Each time a gripper releases, its piston flies up against the cylinder's cap. The part to be designed takes that blow. Datum: the floor of its seat in the cap, measuring downward; mm.
- Seat: 17.1 in diameter, 1 deep, open below.
- The piston runs in a bore of 20 and must come to rest at 1.5. Its crown is a flat ring, 12.8 to 16.4 in diameter.
- A ring magnet of 12 diameter stands 0.6 above the crown, inside the stop. It must never hit the steel washer that lies level with the seat's floor.
- Steady force at 10 bar: 250 N.
- To start down again at 2.1 bar, the piston needs up to 33 N. The air arrives outside the crown and must reach its middle at once.
- Oily compressed air; 1,000 a year.

Oil and repeated blows point to hard nitrile rubber. The shape is flat, so it is laser-cut from 1.5 sheet, whose thickness sets the piston's rest position directly.

The ring is 17 outside, to suit the seat, and 13 inside, which leaves 0.5 round the magnet. The seat is open below and 0.1 wider than the ring, so it does not grip it: the ring is glued in round its rim, where 0.05 is left for the glue. Its upper face lies dry on the seat's floor, so that no glue adds to the 1.5, and the cut through its side is kept free of glue. At 10 bar it carries 250 N on about 76 mm², or 3.3 MPa. It may yield by less than 0.9 before the magnet meets the washer; that needs a test on the chosen rubber.

A closed ring would seal against the crown. Air would then press only outside the 16.4 circle, on 103 mm², and give 22 N at 2.1 bar where 33 N may be needed. A gap of 1.5, cut right through one side, prevents that. Since the ring stands 0.5 out of its seat, air passes through the gap to the whole crown.

The part in FreeCAD (millimetres):

```python
"""Bumper."""

import FreeCAD as App
import Part
from FreeCAD import Vector

BUMPER_D, BUMPER_ID, BUMPER_T = 17, 13, 1.5  # the OFF stop
BUMPER_GAP = 1.5  # lets the air reach the middle of the piston

bumper = Part.makeCylinder(BUMPER_D / 2, BUMPER_T)
bore = Part.makeCylinder(BUMPER_ID / 2, BUMPER_T)
gap = Part.makeBox(BUMPER_D, BUMPER_GAP, BUMPER_T, Vector(0, -BUMPER_GAP / 2, 0))
bumper = bumper.cut(bore).cut(gap).removeSplitter()

result = bumper
Part.show(result)
```
